- 300 a year, two on each drone. Each one swings a landing leg through a link.
- Datum: the crank's axis is z, with z = 0 at mid-length, and the arm points along x.
- It turns in two bushes, 4 mm long, whose flanges are 66 mm apart. A 5.95 mm servo shaft enters 13 mm at one end and is cross-pinned. A 6 mm dowel is pressed 10 mm into the other.
- The link hangs on a 4 mm pin, parallel to the axis at x = 28. The link has two arms, 4 mm thick, with their outer faces 50 mm apart, centred.
- Leg down, one flank rests on stops at z = 27 to 32 on both sides, 5 mm from the centreline.
- Leg up, an 8 mm spring crosses at z = 0, along x, with its centre 6.1 mm beside the axis.
- The same piece serves both legs, turned over on one.
- Loads: 570 N from the link on landing, nearly toward the axis; 2.4 N m at servo stall.

The link sits between two ears, so the crank is a long body with an ear 7.5 mm thick at each end. They stand 50.6 mm apart, which leaves the link 0.3 mm a side. The overall 65.6 mm leaves 0.4 mm between the bushes. It is milled from 6061 aluminium, ears up.

The ears are 10 mm wide, so that their flanks meet the stops. The pin's holes are 3.98 mm and grip it. Both ends are bored 5.98 mm, a slide fit for the shaft and a press fit for the dowel. A 2 mm cross hole takes the shaft's pin.

The spring needs room close to the axis. Scoops of 8 mm radius thin the middle to 3 mm, on both sides because one crank is fitted turned over. On landing each of the link's arms pushes with 285 N, 12 mm inside its bush. Counted without the pin's help, that bends the 3 x 11 mm waist with 3.4 N m, or about 57 MPa.

CAD program (CadQuery, mm):

```python
"""Crank."""

import cadquery as cq

EDGE_BREAK = 0.3
CRANK_L = 28
PIN_TIGHT = 3.98
CRANK_R, CRANK_W, CRANK_GAP = 5, 65.6, 50.6
CRANK_WAIST, CRANK_SCOOP_R = 3, 8  # lets the lock spring pass when the leg is up
SHAFT_PIN = 2
SHAFT_GRIP = 13
CRANK_BORE = 5.98
CRANK_BORE_L = 15
SHAFT_PIN_Z = (CRANK_W - SHAFT_GRIP) / 2 - 1.5

gap = (
    cq.Workplane("XY")
    .box(2 * CRANK_L, 4 * CRANK_R, CRANK_GAP, centered=(False, True, True))
    .translate((CRANK_R + 1, 0, 0))
)
scoops = (
    cq.Workplane("YZ")
    .pushPoints([(s * (CRANK_WAIST / 2 + CRANK_SCOOP_R), 0) for s in (1, -1)])
    .circle(CRANK_SCOOP_R)
    .extrude(CRANK_L / 2, both=True)
)
shaft_pin = (
    cq.Workplane("XZ")
    .center(0, SHAFT_PIN_Z)
    .circle(SHAFT_PIN / 2)
    .extrude(2 * CRANK_R, both=True)
)

crank = (
    cq.Workplane("XY")
    .center(CRANK_L / 2, 0)
    .slot2D(CRANK_L + 2 * CRANK_R, 2 * CRANK_R)
    .extrude(CRANK_W / 2, both=True)
    .cut(gap)
    .cut(scoops)
)
for end in (">Z", "<Z"):
    crank = (
        crank.faces(end)
        .workplane(origin=(0, 0, 0))
        .cskHole(CRANK_BORE, CRANK_BORE + 2 * EDGE_BREAK, 90, depth=CRANK_BORE_L)
    )
crank = (
    crank.faces(">Z")
    .workplane(origin=(CRANK_L, 0, 0))
    .hole(PIN_TIGHT)
    .cut(shaft_pin)
)

result = crank
```
